- Four of these hang a drone's camera gimbal under a roof and keep rotor vibration out of the picture.
- Hung mass: about 210 g, shared by the four.
- Vibration: the rotors turn at 65 rev/s in hover.
- Datum: underside of the gimbal's plate on the damper's axis, z up.
- Plate: z 0 to 1.4, hole 4 across.
- Roof: underside at z 9.3 to 9.6, top at z 11.2, hole 4 across.
- Catch pins: two, hanging from the roof through the plate; they stop the plate when it has dropped 1.5 mm.
- The piece works in tension. It must go in by hand, with no other fastener, and stay in through hard landings.
- Outdoors, -20 to 50 °C, with the stiffness changing little.
- Needed: 12,000 a year.

To isolate 65 Hz, the hanging gimbal should resonate at about half that. I aim at 30 Hz. Each damper carries 52.5 g, so its rate must be 0.0525 × (2π × 30)² = 1,870 N/m, or 1.9 N/mm.

All the rubber between the heads stretches. Length over area is 0.58 per mm for the waist, 3.4 mm across and 5.3 mm long, 0.26 for the two necks and 0.12 for the cones and shoulders, 0.97 in all. This gives the rate with rubber of about 1.87 × 0.97 = 1.8 MPa modulus. The final hardness is to be set by test. Silicone keeps its stiffness from -20 to 50 °C better than most rubbers, and the shape moulds in two halves.

Both ends have a 4 mm neck between a shoulder and a head. The heads are 6.4 mm across, so each bears 1.2 mm all round its hole and carries the weight. They taper to 2.8 mm at the tips, which leads them into their holes, but a tip alone can't be pulled through by hand: it jams some 0.6 mm into the hole, before it comes out on the far side, and there is nothing to grip. So each tip runs on into a tail 2.8 mm across and 15 mm long. At least 13 mm of it stands out on the far side to pull on, and it is snipped off flush with the tip once the head is through. The 6 mm shoulders keep the necks in place when the gimbal rebounds after a landing. On the way down the catch pins stop the plate after 1.5 mm, so the pull on each damper stays near 1.9 × 1.5 = 2.9 N.

CAD program (OpenSCAD, mm):

```openscad
// Gimbal damper. The waist tunes the hanging gimbal to about 30 Hz, half the rotors' speed in hover. Drawn as moulded, with the tails by which it is pulled in, and which are then snipped off.

$fn = 96;

BAY_Z = 100.3;
ROOF_Z = 102.5;
PLATE_Z = 91.3;
MOTOR_WEB = 1.4;
TAIL = 15;  // length of the tail on each tip

module damper_profile() {
    plate = MOTOR_WEB;
    roof = BAY_Z + 0.3 - PLATE_Z;
    top = ROOF_Z - PLATE_Z;
    waist = 1.7;
    barb = 3.2;

    polygon([
        [0, -2.4 - TAIL], [1.4, -2.4 - TAIL], [1.4, -2.4],
        [barb, -0.6], [barb, 0], [2, 0],
        [2, plate], [3, plate], [3, plate + 0.7],
        [waist, plate + 1.3], [waist, roof - 1.3],
        [3, roof - 0.7], [3, roof], [2, roof],
        [2, top], [barb, top], [barb, top + 0.6],
        [1.4, top + 2.2], [1.4, top + 2.2 + TAIL], [0, top + 2.2 + TAIL]
    ]);
}

module damper() {
    rotate_extrude() damper_profile();
}

damper();
```
